Needed 6,000 times a year, this part sits on the shaft of an axial piston pump and passes a spring's push, 456 N at full stroke and 486 N at zero stroke, to a swivelling plate that holds the slippers down. Take the centre of the swivel as datum: the plate's spherical seat, 22.03 mm in radius, lies 5.6 to 8.5 mm ahead of it and tilts by up to 18°, three 3 mm pins push from behind on a radius of 19.3 mm, the barrel's 35 mm sleeve ends 7 mm ahead, and the barrel's hub begins 6 mm behind. The part turns with the shaft's spline (18 teeth, 16/32 pitch, 30°, 30 mm outside, starting 16 mm ahead) at up to 2,600 rpm in mineral oil, and slides 1.6 mm toward the barrel as the pump's stroke falls.

The swivel's centre lies inside the barrel's sleeve, so the ball has to be a hollow cap over it. Its sphere has a radius of 22 mm and runs to a nose 14 mm ahead of the centre. That keeps nearly all of the seat on the sphere at 18°. On one side, though, the plate's rear edge then swings 1.3 mm behind the centre. A straight cylinder would stand 0.036 mm proud of the sphere there, and the seat has only 0.03 mm of play, so the edge would rub. The sphere therefore runs on to the rear face, where its radius is 21.8 mm.

Behind the nose a 35.4 mm cup takes the sleeve. Its floor lies 10 mm ahead of the centre and the rear face 3 mm behind it. After the 1.6 mm slide, 1.4 mm remains at both places. The wall is thinnest at the cup's corner, about 1.7 mm.

The rear rim is 4.1 mm wide and takes the whole end of each pin, which brings up to 486 / 3 = 162 N.

Only the 4 mm nose carries the spline. That is enough, because no pumping torque passes through it; it just keeps the guide turning with the pins.

I turn it from 42CrMo4 and broach the spline. The sphere is ground, nitrided and lapped, since the seat rocks on it at every turn.

The part in build123d (millimetres):

```python
"""Ball guide."""

from math import acos, cos, degrees, pi, radians, sin, sqrt, tan
from build123d import *

GUIDE_R, GUIDE_NOSE, GUIDE_BACK, GUIDE_FLOOR = 22, 14, 3, 10
SLEEVE_D = 35
MODULE = 25.4 / 16
FLANK = 30
BARREL_TEETH = 18
SPACE_PLAY = 0.1
SPLINE_D = 30


def polar(r, angle):
    return r * cos(radians(angle)), r * sin(radians(angle))


def spline_outline(teeth, inner, outer, play):
    """Involute teeth between two diameters, with a gap on +x; play widens them to the spaces of a hub."""
    base = MODULE * teeth * cos(radians(FLANK))
    involute = lambda d: tan(acos(base / d)) - acos(base / d)
    flank = [(d / 2, degrees((pi * MODULE / 2 + play) / (MODULE * teeth) + involute(MODULE * teeth) - involute(d)))
             for d in (inner, (inner + outer) / 2, outer)]
    return [[polar(r, 360 * (k + 0.5) / teeth + side * half) for r, half in flank[::-side]] for k in range(teeth) for side in (-1, 1)]


def spline_face(flanks):
    with BuildSketch() as teeth:
        with BuildLine():
            for flank, following in zip(flanks, flanks[1:] + flanks[:1]):
                ThreePointArc(*flank)
                Line(flank[-1], following[0])
        make_face()
    return teeth.sketch


HUB_BORE = MODULE * (BARREL_TEETH - 1)
HUB_SPLINE = spline_outline(BARREL_TEETH, HUB_BORE, SPLINE_D + 0.6, SPACE_PLAY)
GUIDE_CUP_R = SLEEVE_D / 2 + 0.2

with BuildPart() as guide:
    with BuildSketch(Plane.XZ):
        with BuildLine():
            # The sphere runs on to the rear face, because the tilted seat reaches behind the centre
            ball = RadiusArc((sqrt(GUIDE_R ** 2 - GUIDE_BACK ** 2), GUIDE_BACK),
                             (sqrt(GUIDE_R ** 2 - GUIDE_NOSE ** 2), -GUIDE_NOSE), GUIDE_R)
            Polyline(ball @ 1, (0, -GUIDE_NOSE), (0, -GUIDE_FLOOR), (GUIDE_CUP_R, -GUIDE_FLOOR), (GUIDE_CUP_R, GUIDE_BACK),
                     ball @ 0)
        make_face()
    revolve(axis=Axis.Z)
    extrude(spline_face(HUB_SPLINE), GUIDE_NOSE, both=True, mode=Mode.SUBTRACT)

result = guide.part
```
